- Fixed axle for a welding robot's wire reel, with a drag brake that stops the reel from overrunning.
- Datum: the face of a 5 mm support plate, with four 6.6 mm holes on an 18 mm circle.
- The reel and its wire weigh 10.3 kg; the reel is 103 mm wide, and its middle must stand 62.5 mm from the plate.
- Reel hub: 30.3 mm bore, 61 mm long including a 5 mm flange at its back. A 64 mm friction disc, 2 mm thick, goes behind the flange.
- Brake: a washer, 2 mm thick, with a double-D hole of 20.3 by 17.3 mm, a spring set to 100 N at 16 mm long, a 3 mm washer and an M16 lock nut 19.6 mm high.
- A dust cover is held on the free end by an M8 screw, with a 3 mm washer under the cover. Its inner face must stand 114.5 mm from the plate, 0.5 mm clear of the reel.
- 400 a year.

One turned piece does three jobs in a row: axle, brake post and cover mount. The reel bends the root with 10.3 × 9.81 × 0.0625 = 6.3 N m. On a 30 mm section, less four M6 holes, that is about 2.7 MPa, so 6061-T6 is plenty.

A collar, 64 mm across and 4 mm thick, backs the friction disc and sets the reel's place: 4 + 2 + 5 + 51.5 = 62.5 mm. Four M6 threads in its back take the plate's screws.

The 30 mm axle ends at 64 mm, 3 mm short of the hub's inner shoulder, so the spring presses on the hub and not on the axle. Next come 9 mm with two flats, 17 mm apart. They keep the brake washer still; otherwise the turning hub could drag the spring and shift the nut.

The M16 end runs to 111.5 mm, past the nut's end at 107.6 mm, and has an M8 thread for the cover's screw.

The part in CadQuery (millimetres):

```python
"""Spool spindle."""

import cadquery as cq

SPOOL_WIDE = 103
SPINDLE_COLLAR, SPINDLE_CIRCLE, AXLE, AXLE_FLATS, BRAKE_THREAD = (64, 4), 18, (30, 64), (20, 17, 73), (16, 31)  # diameter and end of each step; 18 is the screw circle, 17 the width across the flats, and 31 the length of the M16 thread from the free end
FRICTION_DISC = 2
HUB_FLANGE = (104, 5)
REEL_AT = SPINDLE_COLLAR[1] + FRICTION_DISC + HUB_FLANGE[1]
PITCH = {2: 0.4, 2.5: 0.45, 3: 0.5, 4: 0.7, 5: 0.8, 6: 1, 8: 1.25, 10: 1.5, 12: 1.75, 16: 2}
TAP_DRILL = {2.5: 2.05, 3: 2.5, 4: 3.3, 5: 4.2, 6: 5, 8: 6.8, 10: 8.5, 12: 10.2, 16: 14}

END_WASHER, COVER_AT = (9, 28, 3), REEL_AT + SPOOL_WIDE + 0.5
SPINDLE_LONG = COVER_AT - END_WASHER[2]

# collar, axle, seat of the brake washer and thread
piece = (
    cq.Workplane("XY")
    .circle(SPINDLE_COLLAR[0] / 2).extrude(SPINDLE_COLLAR[1])
    .edges("%CIRCLE").chamfer(0.5)
    .faces(">Z").workplane()
    .circle(AXLE[0] / 2).extrude(AXLE[1] - SPINDLE_COLLAR[1])
    .faces(">Z").edges().chamfer(1)
    .faces(">Z").workplane()
    .circle(AXLE_FLATS[0] / 2).extrude(AXLE_FLATS[2] - AXLE[1])
    .faces(">Z").edges().chamfer(0.5)
    .faces(">Z").workplane()
    .circle(BRAKE_THREAD[0] / 2).extrude(SPINDLE_LONG - AXLE_FLATS[2])
    .faces(">Z").edges().chamfer(1.4)
)

# arm screws
piece = (
    piece
    .faces("<Z").workplane()
    .polarArray(SPINDLE_CIRCLE / 2, 45, 360, 4).hole(TAP_DRILL[6], 13 + 2 * PITCH[6])
    .faces("<Z").workplane()
    .polarArray(SPINDLE_CIRCLE / 2, 45, 360, 4).hole(6, 13)
)

# cap screw
piece = (
    piece
    .faces(">Z").workplane().hole(TAP_DRILL[8], 17 + 2 * PITCH[8])
    .faces(">Z").workplane().hole(8, 17)
)

# flats for the brake washer
flats = (
    cq.Workplane("XY", origin=(0, 0, AXLE[1]))
    .pushPoints([(0, side * (AXLE_FLATS[1] / 2 + 7)) for side in (-1, 1)])
    .slot2D(16 + 14, 14)
    .extrude(AXLE_FLATS[2] - AXLE[1])
)

result = piece.cut(flats)
```
